Two of these cutters sit on each grater drum, so 400,000 are made a year. Each lies in a pocket 72.1 mm long: a middle flat 13.6 mm wide, with flanks 12.7 wide falling away by 22°. Measured from the pocket's rear end, four plastic studs, 2.8 mm thick at the foot, stand on the flanks at 14.2 and 58.2 mm, 9 mm outside the flat's edges. They stand upright to the flat, not to the flanks, and are headed over afterwards. Under the flat a window, 24 mm wide, runs from 5.2 to 70.7 mm. Food is pressed on with 60 N between 6.8 and 63.6 mm, and must leave through the window as strips 1 to 2.5 mm thick. The drum's axis lies 35.1 mm under the flat's front end, and a housing of 38.3 mm radius surrounds it there; both slope alike. Cutting takes up to 70 N; the cutter is washed at 60 °C.

Thin, rustproof edges at this number point to 304 stainless strip, 0.5 mm thick, pierced, formed and bent in a progressive die.

The teeth are hoods, 6.8 mm long and 4.2 wide, open toward the way they travel. Two rows of seven at 8.3 mm pitch, staggered by half, sweep the whole width of the food. All stand on the middle flat, so one level grinding pass sharpens them together. It takes the crests from 2.2 down to 1.75 mm above the sheet and leaves lips of 28°, which cut strips of about 1.7 mm. The housing stays about 0.65 mm away.

The blade is 71.7 mm long, which leaves 0.2 mm at each end of the pocket. Its holes are 3.8 mm, since upright studs must pass through slanting flanks. Shared by four headed studs, 70 N shears each 2.8 mm foot with under 3 MPa.

CAD program (CadQuery, mm):

```python
"""Blade. x = 0 lies 16.2 mm in front of the pocket's rear end, z = 0 lies 35.1 mm under the flat, and the drum carries the teeth toward -y."""

from math import radians, tan
import cadquery as cq

SHEET, BEND_R = 0.5, 1
FACET_R, FACET_TURN, FLANK_W, STUD_EDGE = 35.1, 22, 12.5, 3.5
FACET_W = 2 * FACET_R * tan(radians(FACET_TURN / 2))
BLADE_BACK_X, BLADE_FRONT_X = -16, 55.7
TOOTH_L, TOOTH_W, TOOTH_H, TOOTH_GROUND_H = 6.8, 4.2, 2.2, 1.75
TEETH, TOOTH_PITCH, TEETH_X, ROW_YS = 7, 8.3, 20, (-2.5, 2.9)  # in each row
STUD_XS = (-2, 42)
STUD_HOLE_D = 3.8


def facet(k, x=0, y=0, height=0):
    """A place at that height over the blade's underside. Facet 0 is the middle one, and k counts toward +y."""
    return cq.Location((0, 0, 0), (1, 0, 0), -k * FACET_TURN) * cq.Location((x, y, FACET_R + height))


def blade_line(height=0):
    """The corners of the blade's section as (y, z), at that height over its underside."""
    bend_y = (FACET_R + height) * tan(radians(FACET_TURN / 2))
    places = [facet(0, y=bend_y, height=height), facet(1, y=FLANK_W - FACET_W / 2, height=height)]
    half = [place.toTuple()[0][1:] for place in places]
    return [(-y, z) for y, z in reversed(half)] + half


def tooth_places():
    """x and y of each tooth: two rows, staggered by half the pitch."""
    return [(TEETH_X + (i - (TEETH - 1) / 2 + shift) * TOOTH_PITCH, y) for shift, y in zip((-0.25, 0.25), ROW_YS) for i in range(TEETH)]


def stud_places():
    return [facet(side, x, side * (FLANK_W - STUD_EDGE - FACET_W / 2)) for side in (-1, 1) for x in STUD_XS]


def hood(height):
    """A tooth's hood, open toward -y and cut off level at that height."""
    ends = (
        cq.Workplane("XZ")
        .polyline([(-TOOTH_L / 2, 0), (TOOTH_L / 2, 0), (TOOTH_L / 2 - height, height), (height - TOOTH_L / 2, height)])
        .close()
        .extrude(TOOTH_W, both=True)
    )
    return (
        cq.Workplane("YZ")
        .polyline([(-TOOTH_W / 2, 0), (TOOTH_W / 2, 0), (-TOOTH_W / 2, TOOTH_H)])
        .close()
        .extrude(TOOTH_L / 2, both=True)
        .intersect(ends)
    )


blade = (
    cq.Workplane("YZ")
    .workplane(offset=BLADE_BACK_X)
    .polyline(blade_line() + blade_line(SHEET)[::-1])
    .close()
    .extrude(BLADE_FRONT_X - BLADE_BACK_X)
)
blade = blade.edges("|X and >>Z[-2]").fillet(BEND_R)
blade = blade.edges("|X and >Z").fillet(BEND_R + SHEET)

# All crests are ground level in one pass, which bevels each lip at 28 degrees
outer_hood, inner_hood = hood(TOOTH_GROUND_H), hood(TOOTH_H)
for x, y in tooth_places():
    blade = blade.union(outer_hood.translate((x, y, FACET_R + SHEET)))
for x, y in tooth_places():
    blade = blade.cut(inner_hood.translate((x, y, FACET_R)))

for place in stud_places():
    blade = blade.cut(cq.Workplane(cq.Plane(place)).circle(STUD_HOLE_D / 2).extrude(2 * SHEET, both=True))

result = blade
```
